- Job: the foot of a small desktop robot arm. It ties three legs together and spreads the load on the desk.
- Datum: the arm's vertical turning axis, desk at z = 0, x toward the base motor.
- Legs at 90, 180 and 270 degrees. Their soles lie at z = 4, from 39 to 49.5 mm out and 35 mm wide. Two M4 screws come down through each, 44.5 mm out and 13.8 mm to either side, ending at z = 0.2.
- The base motor, 42.3 mm square, is centred on x = 38.3, slides 1.2 mm each way and hangs down to z = 2.5.
- For full reach, an M4 screw comes up from the bench under each leg, 44.25 mm out. The sole there has a hexagonal recess 1.8 mm deep for the top of a nut.
- Load: 13 N of weight and 0.8 N m of tipping, in any direction away from the motor.
- Dry classroom; 200 a year.

The motor hangs lower than the soles, so a closed ring would run into it. The ring is therefore a C, open by 52 mm on the motor's side, which leaves almost 5 mm beside the motor.

Elsewhere it is an octagon 99 mm across the legs' flats and 95.5 mm across the slanting ones, 10.5 mm wide under the legs so that it matches their soles. That puts the tipping edge as far out as the feet.

It is 4 mm thick, the whole height available. Nuts for the leg screws sit in pockets 3.2 mm deep in the underside, with 0.8 mm above them that is clamped against the sole. The bench nuts go in from the top, 1.6 mm deep, and the leg shuts them in. The 2.4 mm of plastic below carries the bench screw's pull.

It is printed in PLA, top face down: flat, stiff, and with the leg-screw pockets open upward.

CAD program (CadQuery, mm):

```python
"""Base ring."""

import math
import cadquery as cq

M4_HOLE = 4.4
NUT_ROOM = 0.2                # over a nut's flats
LEAD_IN = 0.4
NUTS = {3: (5.5, 2.4), 4: (7, 3.2), 5: (8, 4.7), 6: (10, 5.2)}  # across flats, height
RING_R, RING_SIDE, RING_INNER, RING_T, RING_GAP = 49.5, 18, 39, 4, 26
LEG_ANGLES = (90, 180, 270)
FOOT_SCREW = (44.5, 13.8)
FIXING_R = 44.25
FIXING_NUT_Z = 2.4
SIDES = (-1, 1)               # to either side of a leg's middle


def mirrored(points):
    return [(x, -y) for x, y in reversed(points)]


corner = RING_R + RING_SIDE
inner = corner - 11
half = [(corner - RING_GAP - 1.6, RING_GAP), (corner - RING_GAP - 1.6, RING_GAP + 1.6), (RING_SIDE, RING_R), (-RING_SIDE, RING_R), (-RING_R, RING_SIDE)]
hole = [(-RING_INNER, inner - RING_INNER), (RING_INNER - inner, RING_INNER), (inner - RING_INNER, RING_INNER), (inner - RING_GAP, RING_GAP)]
ring = (
    cq.Workplane("XY")
    .polyline(half + mirrored(half) + mirrored(hole) + hole)
    .close()
    .extrude(RING_T)
    .faces(">Z")
    .edges()
    .chamfer(0.5)
)

# The holes and nut pockets of one leg, drawn on +y
nut_d = 2 * (NUTS[4][0] + NUT_ROOM) / math.sqrt(3)
screws = [(s * FOOT_SCREW[1], FOOT_SCREW[0]) for s in SIDES]
fixing = (0, FIXING_R)
bores = cq.Workplane("XY").pushPoints(screws + [fixing]).circle(M4_HOLE / 2).extrude(RING_T)
screw_nuts = cq.Workplane("XY").pushPoints(screws).polygon(6, nut_d).extrude(NUTS[4][1])
fixing_nut = (
    cq.Workplane("XY", origin=(0, 0, FIXING_NUT_Z))
    .pushPoints([fixing])
    .polygon(6, nut_d)
    .extrude(RING_T - FIXING_NUT_Z)
)

for angle in LEG_ANGLES:
    for tool in (bores, screw_nuts, fixing_nut):
        ring = ring.cut(tool.rotate((0, 0, 0), (0, 0, 1), angle - 90))

# Lead-in of the fixing holes, the only round ones in the underside
result = ring.faces("<Z").edges("%CIRCLE").chamfer(LEAD_IN)
```
